This part closes the bottom of a hinged cabinet door, rests the door's 3 kg on its hinge, and guides and stops the link that limits its opening. Positions count from the door's centre line and front plane. The hinge bush, 8 mm across, is 117 mm to the right and 25 mm back. The link ends in an equal bush that slides 20 mm behind the front plane, from 100 mm left with the door shut to 5 mm right when fully open. There it pulls with 200 N: 160 N to the right and 115 N rearward. The space is 247.6 mm wide between the door's sides, narrowing at both front corners where the door's edges slant at 35 degrees, and runs from 2.2 mm back to the rear flanges' inner faces at 32.8 mm. Those flanges leave 168 mm between them. Indoors, 600 a year.

A flat plate can do all three jobs: a hole for the hinge bush, a slot for the link and an edge to stop it. I choose 1.5 mm DC01. At the slot's end 160 N on 8 x 1.5 mm is 13 MPa.

The hinge hole is 8.2 mm. The slot is cut 8.4 mm wide; powder on its edges takes about 0.15 mm, so the bush slides with 0.25 mm of play. Its right end is exactly where the link must stop; at the left it runs 2 mm past the shut position, so the link never holds the door off its bumpers.

The slot takes 115 mm out of the plate's length, so I fold up a lip, 31 mm high, along the back to stiffen it. The lip is 164 mm long and fits between the rear flanges. The outline follows the door's inside for welding. It is laser-cut, bent once and welded in; the whole door is then powder-coated black, with the hinge hole masked.

The part in OpenSCAD (millimetres):

```openscad
// Door sill. Its slot guides the sliding end of the stay, the link that limits the door's opening, and stops the open door.
// Heights count from the floor under the cabinet; the sill's underside is at 102.5.

$fn = 96;

WIDTH = 250;
HALF = WIDTH / 2;
BODY_BOTTOM = 93;
SKIN_T = 1.2;
FRAME_T = 1.5;
DECK_T = 2;
PLATE_T = 4;
INNER = HALF - SKIN_T;
DECK_Z = BODY_BOTTOM + DECK_T;
DOOR_BACK = 34;
DOOR_CHAMFER = 18;
STRIP_X = 99;         // where an edge strip begins on the face
STRIP_RETURN_X = 84;  // where its rear flange ends
STRIP_ANGLE = atan2(DOOR_CHAMFER, HALF - STRIP_X);
SHEET_X = STRIP_X - SKIN_T * sin(STRIP_ANGLE);
SHEET_Y = SKIN_T * cos(STRIP_ANGLE);
SILL_LIP = 31;
CAP_R = 2;
CAP_RELIEF = 2;
HINGE_X = 117;
HINGE_Y = 25;
DOOR_SWING = 95;
BUSH_D = 8;
BUSH_FLANGE_T = 3.5;
BUSH_HOLE = 8.2;
CAP_LOW = DECK_Z + PLATE_T + BUSH_FLANGE_T;
STAY_L = 140;
STAY_X = 40;  // the stay's fixed pivot, on the cabinet
STAY_Y = 20;
// that pivot, seen from the open door
STAY_OPEN = [
    HINGE_X + (STAY_X - HINGE_X) * cos(DOOR_SWING) + (STAY_Y - HINGE_Y) * sin(DOOR_SWING),
    HINGE_Y - (STAY_X - HINGE_X) * sin(DOOR_SWING) + (STAY_Y - HINGE_Y) * cos(DOOR_SWING)
];
// the stay's sliding end: door shut, door open
SHOE_XS = [
    STAY_X - STAY_L,
    STAY_OPEN[0] - sqrt(pow(STAY_L, 2) - pow(STAY_OPEN[1] - STAY_Y, 2))
];
SHOE_PLAY = 0.4;   // in the sill's slot: across it
SHOE_OVERRUN = 2;  // and past the shut end

eps = 0.01;

// The section of the folded lip, drawn in (y, z): t thick, bent up at the door's back.
module lip_section(t, lip) {
    root = DOOR_BACK - 3 * t;
    bend = [DOOR_BACK - 2 * t, 2 * t];
    steps = 24;
    polygon(concat(
        [[root - 1, 0]],
        [for (i = [0 : steps]) let (a = -90 + 90 * i / steps) bend + 2 * t * [cos(a), sin(a)]],
        [[DOOR_BACK, lip], [DOOR_BACK - t, lip]],
        [for (i = [0 : steps]) let (a = -90 * i / steps) bend + t * [cos(a), sin(a)]],
        [[root - 1, t]]
    ));
}

// Plate that closes the door's end, with a lip along its back.
module door_cap(t, lip, pivot) {
    x = SHEET_X - SKIN_T * tan(STRIP_ANGLE / 2);
    y = SHEET_Y + SKIN_T;
    side_y = y + (INNER - x) * tan(STRIP_ANGLE);
    back = DOOR_BACK - SKIN_T;
    root = DOOR_BACK - 3 * t;

    difference() {
        linear_extrude(t)
            offset(r = CAP_R) offset(delta = -CAP_R)
                polygon([
                    [x, y], [INNER, side_y], [INNER, back],
                    [-INNER, back], [-INNER, side_y], [-x, y]
                ]);
        translate([-STRIP_RETURN_X, root, -eps])
            cube([2 * STRIP_RETURN_X, DOOR_BACK - root, t + 2 * eps]);
        translate([HINGE_X, HINGE_Y, -eps])
            cylinder(d = pivot, h = t + 2 * eps);
    }
    rotate([90, 0, 90])
        linear_extrude(2 * (STRIP_RETURN_X - CAP_RELIEF), center = true)
            lip_section(t, lip);
}

module slot(x0, x1, d) {
    hull()
        for (x = [x0 + d / 2, x1 - d / 2])
            translate([x, 0]) circle(d = d);
}

shut = SHOE_XS[0] - SHOE_OVERRUN;
opened = SHOE_XS[1];

translate([0, 0, CAP_LOW])
    difference() {
        door_cap(FRAME_T, SILL_LIP, BUSH_HOLE);
        translate([0, STAY_Y, -eps])
            linear_extrude(FRAME_T + 2 * eps)
                slot(shut - BUSH_D / 2, opened + BUSH_D / 2, BUSH_D + SHOE_PLAY);
    }
```
